Staff open this lid several times a day to lift out a pool robot's debris canister.

Coordinates: x from the midplane, y from midway between the axles (forward negative), z from 96 mm below the axles.

- **Hinge arms:** screwed on from below at x = ±59, y = 14 and 38, faces at z = 249, 3.5 mm screws.
- **Latch bracket:** likewise at (±37, -131), face at z = 206. Its push button, about 41 to 54 wide, must be reached from above between y = -147 and -124.
- **Front rest:** a deck wall with its top at z = 201, near y = -155, crossing x = ±50.
- **Sides:** trim strips begin at x = ±93 at the front (y = -160) and ±110 from y = -30 back.
- **Rear:** the next panel's seam is centred on y = 62.
- **Below:** the canister's handle reaches z = 254 within x = ±56, y = -39 to -19.

A 10 N push on the front edge of the open lid pulls about 45 N at a hinge screw. Sun, chlorine, wet hands. 8,000 a year.

A large visible cover in strong sun points to ASA, injection moulded with a polished cavity. The skin is 2.8 mm and domed, which stiffens it and clears the canister's handle.

A ridge runs along the middle between two shallow sunk fields, and a brow stands over the button's opening. Both fold the skin and add stiffness without thick sections.

The four hinge bosses take the worst pull, so ribs 1.7 mm thick run through each pair from y = -38 to 56 and spread it into the skin. The two latch bosses hang lower, at z = 206, because the lid slopes down to the front. All six are 7.2 mm wide with 2.9 mm pilots.

Two short ribs behind the front lip end at z = 201 and rest on the deck wall, so the shut lid has a definite height there. The gate can go on a side edge, beside the strip that hides it.

CAD program (CadQuery, mm):

```python
"""Lid."""

import math
import cadquery as cq

SKIN = 2.8  # wall of the outer shells
LEAST = 0.6  # draft of deep walls, bores and teeth
PILOT_S = 2.9
BOSS_S = 7.2
LID_SEAM_Y = 62
LID_LIP_Z = 199
DOME = [
    (-176, 201, (70, 194), (82, 191), (90, 188)),
    (-147, 222, (74, 216), (86, 213), (94.5, 210.5)),
    (-124, 236, (80, 229), (91, 225.5), (99, 222.5)),
    (-95, 249, (88, 239), (97, 235), (103, 232)),
    (-70, 257, (88, 247.5), (100, 240), (106.5, 236.5)),
    (-59, 260.5, (85, 251.5), (100, 242), (107.5, 238)),
    (-45, 264, (76, 257), (92, 241.5), (108.5, 240)),
    (-10, 270, (71, 263), (91, 245), (110, 243)),
    (25, 273, (68, 267), (89, 247), (110, 245)),
    (62, 274, (68, 269), (88, 249), (109.5, 246.5)),
    (110, 272, (67, 268), (87, 249), (106.5, 247)),
    (185, 267, (65, 265), (85, 247), (101, 244))]
RIDGE = [(-104, 3.6, 243), (-78, 3.8, 256.5), (-57, 4.2, 265.5), (-36, 5, 272), (-3, 6, 277), (30, 6.5, 278.5), (52, 6.5, 278), (60, 6.5, 272)]
BROW = [(-140, 26, 223), (-122, 28, 239.5), (-110, 30, 243), (-94, 31, 245)]
DISH_PLAN = [(7, -70), (64, -70), (54, 49, 12), (7, 53)]
BADGE_PLAN = [(22, -148, 4), (27, -124, 3)]
LID_GAP = 1.8
LATCH_BOSS = (37, -131, 206)
ARM_BOSS_Y, ARM_BOSS_Z = (14, 38), 249
LID_REST_X, LID_REST_Z = 50, 201  # two ribs behind the lid's lip lie on a wall of the deck
HINGE_X = 59
PANEL_EDGE_Z = 240


def tan(degrees):
    return math.tan(math.radians(degrees))


def both(half):
    """A list of (x, ...) entries, then the same mirrored in x in reverse order: a closed, symmetric run."""
    return [*half, *[(-p[0], *p[1:]) for p in reversed(half) if p[0]]]


def outline(points, grow, z):
    """A closed convex wire through counter-clockwise corners (x, y) or (x, y, radius), moved outward by grow."""
    corners, edges, ends = [cq.Vector(p[0], p[1], z) for p in points], [], []
    for k, point in enumerate(points):
        a = (corners[k] - corners[k - 1]).normalized()
        b = (corners[(k + 1) % len(points)] - corners[k]).normalized()
        turn = math.atan2(a.cross(b).z, a.dot(b))
        out = cq.Vector(a.y + b.y, -a.x - b.x, 0).normalized()
        tip = corners[k] + out * (grow / math.cos(turn / 2))
        r = max(point[2] + grow, 0.3) if len(point) > 2 else 0
        run = r * math.tan(turn / 2)
        ends.append((tip - a * run, tip - out * (r / math.cos(turn / 2) - r), tip + b * run, r))
    for k, (start, middle, end, r) in enumerate(ends):
        if r:
            edges.append(cq.Edge.makeThreePointArc(start, middle, end))
        edges.append(cq.Edge.makeLine(end, ends[(k + 1) % len(ends)][0]))
    return cq.Wire.assembleEdges(edges)


def prism(points, start, end, draft, grow=0.0):
    """That outline from height start to end, narrowing toward end by draft."""
    wires = [outline(points, grow, start), outline(points, grow - abs(end - start) * tan(draft), end)]
    return cq.Workplane(obj=cq.Solid.makeLoft(wires, True))


def oblong(x0, x1, y0, y1):
    return [(x0, y0), (x1, y0), (x1, y1), (x0, y1)]


def rod(d, start, end, x, y, draft):
    """A round rod of diameter d at start, narrowing upward to end by draft."""
    height = end - start
    return cq.Workplane(obj=cq.Solid.makeCone(d / 2, d / 2 - height * tan(draft), height, cq.Vector(x, y, start)))


def across(points):
    """A side profile (y, z) drawn across the whole width."""
    return cq.Workplane("YZ").polyline(points).close().extrude(300, both=True)


def resample(stations, rows, places):
    """Rows of numbers at other stations, on curves through the given rows that never overshoot them."""
    steps = [b - a for a, b in zip(stations, stations[1:])]
    rates = [[(v - u) / h for u, v in zip(a, b)] for a, b, h in zip(rows, rows[1:], steps)]
    slopes = [rates[0], *([2 * p * q / (p + q) if p * q > 0 else 0 for p, q in zip(a, b)] for a, b in zip(rates, rates[1:])), rates[-1]]
    out = []
    for s in places:
        k = max(min(sum(s >= a for a in stations) - 1, len(steps) - 1), 0)
        t, h = (s - stations[k]) / steps[k], steps[k]
        out.append([(1 + 2 * t) * (1 - t) ** 2 * a + t * (1 - t) ** 2 * h * p + t * t * (3 - 2 * t) * b + t * t * (t - 1) * h * q for a, b, p, q in zip(rows[k], rows[k + 1], slopes[k], slopes[k + 1])])
    return out


def spaced(a, b, count):
    return [a + (b - a) * k / (count - 1) for k in range(count)]


def sections(rows, places):
    """The runs of points that rows (station, points) give at those stations."""
    flat = resample([r[0] for r in rows], [[v for p in r[1] for v in p] for r in rows], places)
    return [[cq.Vector(r[k], r[k + 1], 0) for k in range(0, len(r), 2)] for r in flat]


def sculpt(rows, blends, inset, start, end, bottom, count):
    """A smooth solid along y under rows (y, [(x, z), ...] from right to left), inset below that surface.
    blends: how far each inner corner is rounded back; None makes it a crown from neighbour to neighbour."""
    places, wires = spaced(start, end, count), []
    for y, run, ahead, behind in zip(places, *(sections(rows, [p + d for p in places]) for d in (0, 0.5, -0.5))):
        lines = []
        for k in range(len(run) - 1):
            way = (run[k + 1] - run[k]).normalized()
            inward = cq.Vector(-way.y, way.x, 0)
            slope = (ahead[k] + ahead[k + 1] - behind[k] - behind[k + 1]).dot(inward) / 2
            lines.append((inward, inset * math.hypot(1, slope), way))
        moved = [run[0] + lines[0][0] * lines[0][1]]
        for k in range(1, len(run) - 1):
            (m, a, _), (n, b, _) = lines[k - 1], lines[k]
            moved.append(run[k] + (m * a + n * b) * (1 / (1 + m.dot(n))))
        moved.append(run[-1] + lines[-1][0] * lines[-1][1])
        moved[0] = moved[0] + lines[0][2] * ((bottom - moved[0].y) / lines[0][2].y)
        moved[-1] = moved[-1] + lines[-1][2] * ((bottom - moved[-1].y) / lines[-1][2].y)
        moved = [cq.Vector(p.x, y, p.y) for p in moved]

        def back(k, step):
            blend, span = blends[k - 1], moved[k + step] - moved[k]
            if blend is None:
                return back(k + step, -step)
            shrink = inset * lines[k - 1][2].cross(lines[k][2]).z
            return moved[k] + span.normalized() * min(max(blend - shrink, 0.5), 0.42 * span.Length)

        edges, last = [], moved[0]
        for k in range(1, len(moved) - 1):
            if (back(k, -1) - last).Length > 1e-6:
                edges.append(cq.Edge.makeLine(last, back(k, -1)))
            last = back(k, 1)
            edges.append(cq.Edge.makeBezier([back(k, -1), moved[k], last]))
        edges += [cq.Edge.makeLine(last, moved[-1]), cq.Edge.makeLine(moved[-1], moved[0])]
        wires.append(cq.Wire.assembleEdges(edges))
    return cq.Workplane(obj=cq.Solid.makeLoft(wires))


def facet(points, inset=0.0):
    """The plane through three points, moved inward by inset."""
    a, b, c = [cq.Vector(*p) for p in points]
    return cq.Workplane(cq.Plane(a, normal=(b - a).cross(c - a))).workplane(offset=-inset)


def tubes(bosses, d, pilot):
    """Screw bosses that rise from (x, y, z) into the shell above them."""
    posts = cq.Workplane()
    for x, y, z in bosses:
        posts.add(rod(d, z, z + 32, x, y, -LEAST).cut(rod(pilot, z - 1, z + 33, x, y, LEAST)))
    return posts


def dome(inset, start, end):
    rows = [(y, both([(edge[0] + 0.9, edge[1] - 50), edge, foot, crest, (0, 2 * top - crest[1])])) for y, top, crest, foot, edge in DOME]
    return sculpt(rows, [2.5, 3, 6, None, 6, 3, 2.5], inset, start, end, 180, round((end - start) / 6))


def rib_body(rows, inset, lean, blend):
    return sculpt([(y, both([(w + 30 * tan(lean), z - 30), (w, z)])) for y, w, z in rows], [blend, blend], inset, rows[0][0] + inset, rows[-1][0] - inset, min(r[2] for r in rows) - 12, 14)


def dishes(inset):
    above_floor = facet(((0, 0, 266.5), (50, 0, 262.5), (0, 50, 267.5)), inset).rect(400, 400).extrude(60)
    dish = prism(DISH_PLAN, 258, 282, -25, inset - 2).intersect(above_floor)
    return cq.Workplane().add(dish).add(dish.mirror("YZ"))


def lid_body(inset):
    return (
        dome(inset, -176, 70)
        .cut(dishes(inset), clean=False)
        .union(rib_body(RIDGE, inset, 20, 2.5), clean=False)
        .union(rib_body(BROW, inset, 20, 2), clean=False)
        .intersect(prism([(0, -177, 330), (130, -147), (130, 90), (-130, 90), (-130, -147)], 185, 290, 2, 0.5 - inset))
    )


def lid_under():
    """What lies below the lower edges of lid and rear panel."""
    return across([(-220, 150), (240, 150), (240, PANEL_EDGE_Z), (25, PANEL_EDGE_Z), (-45, 234), (-95, 225), (-124, 214), (-150, LID_LIP_Z), (-220, LID_LIP_Z)])


def lid_seam():
    """What lies behind the seam between lid and rear panel."""
    return prism(oblong(-130, 130, LID_SEAM_Y - LID_GAP / 2, LID_SEAM_Y + 60), 280, 170, LEAST, 0.1)


def badge_window():
    return prism(both(BADGE_PLAN), 250, 205, 2, 1.5)


def lid_ribs():
    """They spread the load of the hinge arms' bosses."""
    (a, b), low = ARM_BOSS_Y, ARM_BOSS_Z + 0.3
    side_view = across([(-40, 260), (a - 6, low), (b + 6, low), (58, 264), (58, 280), (-40, 280)])
    ribs = cq.Workplane()
    for x in (HINGE_X, -HINGE_X):
        for run in ((-38, a - 2.6), (a + 2.6, b - 2.6), (b + 2.6, 56)):
            ribs.add(prism(oblong(x - 0.85, x + 0.85, *run), low - 1, 275, -LEAST).intersect(side_view))
    return ribs


def lid_rests():
    rests = cq.Workplane()
    for x in (LID_REST_X, -LID_REST_X):
        rests.add(prism(oblong(x - 0.85, x + 0.85, -175, -151), LID_REST_Z, 225, -LEAST))
    return rests


bosses = (
    tubes(both([LATCH_BOSS, *[(HINGE_X, y, ARM_BOSS_Z) for y in ARM_BOSS_Y]]), BOSS_S, PILOT_S)
    .add(lid_ribs())
    .add(lid_rests())
)

# Takes the rooms out of the lid, and leaves its bosses standing.
lid = lid_body(0)
for room in (lid_body(SKIN), lid_under()):
    lid = lid.cut(room.cut(bosses, clean=False))

result = lid.cut(badge_window()).cut(lid_seam())
```
